- Job: the middle body of a small servo motor. It holds the stator, carries its heat away and joins the two end pieces.
- Datum: front face, on the shaft axis.
- Stator: a steel stack, ground to 50.075 mm within 0.01 mm, 50.05 mm long, from 18 mm behind the datum. Torque 2.69 N m, also at 100 °C. A 2.5 mm dowel enters its rim from below, 43 mm behind the datum.
- Front piece: spigot 50.18 mm, 4.5 mm long; M3 screws at (±14.6, 23.6) and (±23.6, -14.6), reaching 6.5 mm in.
- Rear piece: joint 122 mm behind the datum, spigot 48.98 mm, 5 mm long; M3 screws at (±24.5, 14.7) and (±14.7, -24.5), M2.5 at (±14.2, 23.6) and (±23.6, -14.2), reaching up to 6 mm in.
- Mounting screws with 8.5 mm heads pass along the corners at (±22.3, ±22.3).
- No wider than 55 mm.
- 10,000 a year.

A 50 mm stator in a 55 mm width leaves 2.5 mm of wall at mid-side, too little to give any away to casting draft. I use a 6061-T6 extrusion, sawn to 122 mm and bored through in one chucking so that the seats run true.

The section is a cross with 35.5 mm arms. Reliefs of 4.7 mm radius clear the screw heads and still leave 2 mm of wall to the bore. All end screws lie in the arms, with threads 8 mm deep.

The bore steps from 50.2 to 50 and then 49 mm, so the stator drops in from the front against a shoulder. It is shrunk in with 0.049 to 0.085 mm. At 100 °C about 0.046 mm of that is gone, so a reamed hole underneath takes the dowel.

The left and right sides have two grooves each, 2 mm deep. The wall under them is only 1.2 mm at the stator, and it limits the shrink fit.

The model, in FreeCAD:

```python
"""Housing, with its front face at z = 0, z toward the rear and y up.

STACK_AT and STATOR_DOWEL_AT are depths behind the motor's mounting face, which lies FLANGE_T ahead of the housing's front face.
"""

import math

import FreeCAD as App
import Part
from FreeCAD import Vector

SIDE = 55
FLANGE_T = 9
HOUSING_L = 122
ARM_W = 35.5  # the four arms of the cross
RELIEF_R = 4.7  # corner reliefs, for the mounting screws
GROOVE_W, GROOVE_DEEP, GROOVE_Y = 8, 2, 8.4
EDGE_R = 0.5
M3 = 3
M3_CORE = 2.5
M25 = 2.5
M25_CORE = 2.05
FRONT_SCREWS = [(-14.6, 23.6), (14.6, 23.6), (-23.6, -14.6), (23.6, -14.6)]
REAR_SCREWS = [(-24.5, 14.7), (24.5, 14.7), (-14.7, -24.5), (14.7, -24.5)]
PLATE_SCREWS = [(-14.2, 23.6), (14.2, 23.6), (-23.6, -14.2), (23.6, -14.2)]  # the M2.5 screws, which also earth the housing
HOUSING_TAP, HOUSING_DRILL = 8, 10  # thread and full hole in each end
DOWEL_D, DOWEL_FIT = 2.5, 0.01  # ISO 2338 m6, tight in its reamed hole
FRONT_BORE = 50.2
REAR_BORE = 49
LAMINATIONS = 143
LAMINATION_T = 0.35
STACK_AT, STACK_L = 27, LAMINATIONS * LAMINATION_T
STACK_END = STACK_AT + STACK_L
STATOR_D = 50
STATOR_DOWEL_L = 4
STATOR_DOWEL_AT = 52


def half_section(*points):
    """The face of a round piece, from (radius, z) corners."""
    corners = [Vector(r, 0, z) for r, z in points]
    return Part.Face(Part.makePolygon(corners + corners[:1]))


def arc_points(x, y, radius, start, end):
    """Start, middle and end of an arc about (x, y), from its angles in degrees."""
    angles = [math.radians(a) for a in (start, (start + end) / 2, end)]
    return [Vector(x + radius * math.cos(a), y + radius * math.sin(a), 0) for a in angles]


def cross_outline():
    """The housing's section: a cross with rounded inner corners, and two grooves in each of its left and right sides."""
    side, arm = SIDE / 2, ARM_W / 2
    low = GROOVE_Y - GROOVE_W / 2 + GROOVE_DEEP  # centres of the groove's round ends
    high = GROOVE_Y + GROOVE_W / 2 - GROOVE_DEEP
    # the rounded lips of the grooves touch both the side and the groove's round end
    rise = math.sqrt((GROOVE_DEEP + EDGE_R) ** 2 - EDGE_R ** 2)
    lip = math.degrees(math.atan2(rise, EDGE_R))

    # the arcs of one quarter, counterclockwise from +x
    quarter = [
        arc_points(side - EDGE_R, low - rise, EDGE_R, 0, lip),
        arc_points(side, low, GROOVE_DEEP, 180 + lip, 180),
        arc_points(side, high, GROOVE_DEEP, 180, 180 - lip),
        arc_points(side - EDGE_R, high + rise, EDGE_R, -lip, 0),
        arc_points(side - EDGE_R, arm - EDGE_R, EDGE_R, 0, 90),
        arc_points(arm + RELIEF_R, arm + RELIEF_R, RELIEF_R, 270, 180),
        arc_points(arm - EDGE_R, side - EDGE_R, EDGE_R, 0, 90),
    ]
    upper = quarter + [[Vector(-p.x, p.y, 0) for p in reversed(arc)] for arc in reversed(quarter)]
    arcs = upper + [[Vector(-p.x, -p.y, 0) for p in arc] for arc in upper]

    edges = []
    for arc, following in zip(arcs, arcs[1:] + arcs[:1]):
        edges.append(Part.Arc(*arc).toShape())
        if arc[-1].distanceToPoint(following[0]) > 1e-6:
            edges.append(Part.LineSegment(arc[-1], following[0]).toShape())
    return Part.Face(Part.Wire(edges))


def housing_bore():
    """(radius, z) through the housing from the front: spigot bore, the stator's seat and shoulder, the rear bore."""
    front, seat, rear = FRONT_BORE / 2, STATOR_D / 2, REAR_BORE / 2
    start, end = STACK_AT - FLANGE_T, STACK_END - FLANGE_T
    return [(front + 0.3, 0), (front, 0.6), (front, start - 1), (seat, start - 0.5), (seat, end), (rear, end), (rear, HOUSING_L - 0.6), (rear + 0.3, HOUSING_L)]


housing = cross_outline().extrude(Vector(0, 0, HOUSING_L))
bore = half_section((0, 0), *housing_bore(), (0, HOUSING_L))
housing = housing.cut(bore.revolve(Vector(0, 0, 0), Vector(0, 0, 1), 360))

for x, y in FRONT_SCREWS:
    housing = housing.cut(Part.makeCylinder(M3 / 2, HOUSING_TAP, Vector(x, y, 0)))
    housing = housing.cut(Part.makeCylinder(M3_CORE / 2, HOUSING_DRILL, Vector(x, y, 0)))
for screws, thread, core in ((REAR_SCREWS, M3, M3_CORE), (PLATE_SCREWS, M25, M25_CORE)):
    for x, y in screws:
        top = Vector(x, y, HOUSING_L)
        housing = housing.cut(Part.makeCylinder(thread / 2, HOUSING_TAP, top, Vector(0, 0, -1)))
        housing = housing.cut(Part.makeCylinder(core / 2, HOUSING_DRILL, top, Vector(0, 0, -1)))

dowel_at = Vector(0, -SIDE / 2, STATOR_DOWEL_AT - FLANGE_T)
housing = housing.cut(Part.makeCylinder((DOWEL_D - DOWEL_FIT) / 2, STATOR_DOWEL_L, dowel_at, Vector(0, 1, 0)))

result = housing.removeSplitter()
Part.show(result)
```
